A cup is needed to cover the circuit board at the back of a servo motor and to carry the encoder's mount. Measure from its front joint face, rearward; angles from +X.

- Front neighbour: a drum of 122 mm with a 116 mm bore, its seat 4 mm ahead of the datum, a gasket ring 1.2 mm thick when squeezed, and four M4 threads at radius 52 on the axes.
- Rear neighbour: encoder mount seated at 33 mm, with an 83.9 mm lip, 2.5 long, a gasket 1.2 mm thick when squeezed ahead of it, and four M4 threads at radius 34.5 on the diagonals.
- Inside: a 92 mm board at 0 to 1.6 mm with plugs behind it, and a 21 mm shaft nut reaching 29 mm.
- The encoder mount's screws go in from the front, before the cup is fitted.
- IP65 against coolant mist. Loads are only the encoder and cover, under 1 kg.

Quantity: 3,000 a year.

With almost no load, sealing and alignment decide this part. It is an A380 die casting with walls of about 5 mm and a 4 mm end wall, its two joints turned and the outside painted.

The front lip is 115.9 mm in diameter and 4 long. It bottoms on metal, so the gasket beside it is squeezed by a fixed amount. The rear recess is 84 mm across and 3.7 deep, which leaves the second gasket its 1.2 mm when the encoder mount seats on the rim.

A 30 mm hole lets the shaft nut through with at least 4.5 mm to spare all round.

Four bosses run the full length for long M4 screws from behind. Their heads sit in 8 mm counterbores, 6 deep, with room for a sealing washer under each, because these holes lead into the sealed space.

The part in FreeCAD (millimetres):

```python
"""Feedback housing."""

import math
import FreeCAD as App
import Part
from FreeCAD import Vector

STOCK = 0.5                       # left on cast faces that are machined
DRAFT = 1.5
LEAD_IN = 0.5
PLAY = 0.1                        # off the diameter of a spigot
DRUM_END_R = 61
SEAM_AT = 276
GASKET_GAP = 1.2
LIP_R = 58
LIP_H = 4
DRUM_SCREW_R = 52
ADAPTER_AT = 309
FEEDBACK_L, FEEDBACK_END_R, FEEDBACK_WALL = ADAPTER_AT - SEAM_AT, 60.4, 4
DRUM_HEAD_D, DRUM_HEAD_DEPTH, FEEDBACK_HOLE_R = 8, 6, 15
ADAPTER_LIP_R = 42
ADAPTER_LIP_H = 2.5
ADAPTER_SCREW_R = 34.5
ADAPTER_ANGLES = (30, 120, 210, 300)
RECESS_Z = FEEDBACK_L - ADAPTER_LIP_H - GASKET_GAP
ADAPTER_LEAN = 75

Z_AXIS = Vector(0, 0, 1)


def polar(radius, angle):
    return radius * math.cos(math.radians(angle)), radius * math.sin(math.radians(angle))


def circle_of(radius, count, start=0):
    return [polar(radius, start + 360 * k / count) for k in range(count)]


DRUM_SCREWS = circle_of(DRUM_SCREW_R, 4)
ADAPTER_HOLES = [polar(ADAPTER_SCREW_R, a - ADAPTER_LEAN) for a in ADAPTER_ANGLES]
FEEDBACK_LIP = [(LIP_R - PLAY / 2 - LEAD_IN, -LIP_H), (LIP_R - PLAY / 2, LEAD_IN - LIP_H), (LIP_R - PLAY / 2, 0)]
FEEDBACK_RECESS = [(ADAPTER_LIP_R + 0.3, FEEDBACK_L), (ADAPTER_LIP_R, FEEDBACK_L - 0.3), (ADAPTER_LIP_R, RECESS_Z), (FEEDBACK_HOLE_R, RECESS_Z), (FEEDBACK_HOLE_R, RECESS_Z - FEEDBACK_WALL - 1)]


def section(points):
    """A half section to revolve about Z."""
    corners = [Vector(r, 0, z) for r, z in points]
    return Part.Face(Part.makePolygon(corners + corners[:1]))


def outside(contour, radius=140):
    """What a turning tool clears: all outside the contour, and beyond the end at which it starts."""
    (r0, z0), z1 = contour[0], contour[-1][1]
    beyond = z0 + math.copysign(6, z0 - z1)
    return section([(r0, beyond), *contour, (radius, z1), (radius, beyond)])


def inside(contour):
    """What a boring bar clears: all inside the contour, and beyond the end at which it starts."""
    (r0, z0), z1 = contour[0], contour[-1][1]
    beyond = z0 + math.copysign(1, z0 - z1)
    return section([(r0, beyond), *contour, (0, z1), (0, beyond)])


def band(r0, r1, z0, z1):
    return section([(r0, z0), (r1, z0), (r1, z1), (r0, z1)])


def revolve(face):
    return face.revolve(Vector(0, 0, 0), Z_AXIS, 360)


def slot(x0, x1, r, z):
    """Outline of a slot along X, with end centres at x0 and x1."""
    return Part.Wire([
        Part.LineSegment(Vector(x0, -r, z), Vector(x1, -r, z)).toShape(),
        Part.Arc(Vector(x1, -r, z), Vector(x1 + r, 0, z), Vector(x1, r, z)).toShape(),
        Part.LineSegment(Vector(x1, r, z), Vector(x0, r, z)).toShape(),
        Part.Arc(Vector(x0, r, z), Vector(x0 - r, 0, z), Vector(x0, -r, z)).toShape(),
    ])


def posts(radius, reach, width, angles, top, bottom):
    """Screw bosses at a radius, each run out to a wall at reach and drafted towards the bottom."""
    shrink = (top - bottom) * math.tan(math.radians(DRAFT))
    post = Part.makeLoft([slot(radius, reach, width / 2, top),
                          slot(radius, reach, width / 2 - shrink, bottom)], True, True)
    return [post.rotated(Vector(0, 0, 0), Z_AXIS, angle) for angle in angles]


def cast_feedback_housing():
    end, ceiling = FEEDBACK_L + STOCK, RECESS_Z - FEEDBACK_WALL
    cup = revolve(section([(LIP_R - 1.8, -LIP_H - STOCK), (LIP_R + STOCK, -LIP_H - STOCK), (LIP_R + STOCK + 0.2, -STOCK), (DRUM_END_R, -STOCK), (FEEDBACK_END_R, FEEDBACK_L - 1.5),
                           (FEEDBACK_END_R - 2, end), (ADAPTER_LIP_R - 0.3, end), (ADAPTER_LIP_R - 0.6, RECESS_Z + STOCK), (FEEDBACK_HOLE_R - 0.6, RECESS_Z + STOCK),
                           (FEEDBACK_HOLE_R - 0.3, ceiling), (ADAPTER_LIP_R + 2, ceiling), (ADAPTER_LIP_R + 4, FEEDBACK_L - FEEDBACK_WALL), (LIP_R - 3.8, FEEDBACK_L - FEEDBACK_WALL), (LIP_R - 2.8, FEEDBACK_L - FEEDBACK_WALL - 1)]))
    bosses = posts(DRUM_SCREW_R, DRUM_SCREW_R + 1.5, 10.4, range(0, 360, 90), FEEDBACK_L - 3, -LIP_H - STOCK)
    return cup.multiFuse(bosses).removeSplitter()


cup = cast_feedback_housing()
for face in (outside(FEEDBACK_LIP), band(0, 70, -9, -LIP_H), band(0, 70, FEEDBACK_L, FEEDBACK_L + 2), inside(FEEDBACK_RECESS)):
    cup = cup.cut(revolve(face))
for x, y in DRUM_SCREWS:
    cup = cup.cut(Part.makeCylinder(DRUM_HEAD_D / 2, DRUM_HEAD_DEPTH + 1, Vector(x, y, FEEDBACK_L - DRUM_HEAD_DEPTH)))
for x, y in DRUM_SCREWS + ADAPTER_HOLES:
    cup = cup.cut(Part.makeCylinder(4.5 / 2, FEEDBACK_L + 20, Vector(x, y, -10)))

result = cup.removeSplitter()
Part.show(result)
```
